This is the catch of a full-cycle ratchet: it trails over a rack in one direction, blocks the other, and turns over at each end of the teeth. It swings on a 3.46 mm pin in a slot 4.2 mm wide. The pin is an eccentric with 0.25 mm throw: at assembly it is turned to set where the catch lets go at the end of the stroke, and is then sealed. The rack is 4 mm thick, with its face 4.8 mm from the pin's centre at mid-range, and 4.43 to 4.93 mm over the pin's full turn. Its teeth have 0.5 mm pitch and are 0.22 mm deep; the notches at the ends are 1.3 mm deep and at least 6.8 mm wide at the face. A small tension spring of 0.4 mm wire, anchored on a 2.5 mm pin 13.5 mm away in a line parallel to the rack, must bring it back square from either side. A user who pulls the handles apart loads the rack with 0.8 kN. The parts are greased; 4,000 are needed each year.

To block, the beak must be longer than the 4.8 mm to the rack; to turn over, it must clear the notches. I make it 5.05 mm long and 2.6 mm wide. Square to the rack it is 0.25 mm too long to pass, and its corners, 5.2 mm from the pivot, clear the notch floor by 0.9 mm. Over the pin's full turn these fall to no less than 0.12 and 0.5 mm.

When it blocks, the loaded corner stands 23 degrees off square at a tooth's tip and about 17 when it sits deep between two teeth; with the pin turned farthest from the rack, these are 19 and about 13. The rack's 0.8 kN then becomes up to 0.8 / sin 13° = 3.6 kN toward the pin, a mean of about 340 MPa in the beak and more at its loaded edge. That calls for O1 tool steel at 56 HRC.

A 1.6 mm thick tail points at the spring's anchor, with a 1 mm hole for the hook. The spring pulls through the pivot when the beak is square and turns it back from either side. The blank is laser-cut from 4 mm gauge plate; after hardening the pivot is honed and the beak ground from it.

CAD program (CadQuery, mm):

```python
"""Pawl."""

from math import hypot
import cadquery as cq

RACK_T = 4
PAWL_BOSS_R = 2.8
BEAK = (2.6, 5.05)
TAIL = (4.8, 1.6)
HOOK_X = 3.6
HOOK_D = 1
TRIM_PIN = (3.5, 0.25, 150)  # the pin's eccentric: diameter, throw, and the throw's direction at mid-range in degrees; only the diameter is used here

beak = cq.Workplane("XY").center(0, -BEAK[1] / 2).rect(*BEAK).extrude(RACK_T / 2, both=True)
tail = cq.Workplane("XY").center(TAIL[0] / 2, 0).rect(*TAIL).extrude(RACK_T / 2, both=True)

pawl = (
    cq.Workplane("XY")
    .circle(PAWL_BOSS_R)
    .extrude(RACK_T / 2, both=True)
    .union(beak)
    .union(tail)
    .edges("|Z")
    .filter(lambda e: abs(hypot(e.Center().x, e.Center().y) - PAWL_BOSS_R) < 0.01)
    .fillet(1.1)
)

pin_hole = cq.Workplane("XY").circle(TRIM_PIN[0] / 2).extrude(RACK_T, both=True)
hook_hole = cq.Workplane("XZ").center(HOOK_X, 0).circle(HOOK_D / 2).extrude(TAIL[1], both=True)

result = pawl.cut(pin_hole).cut(hook_hole)
```
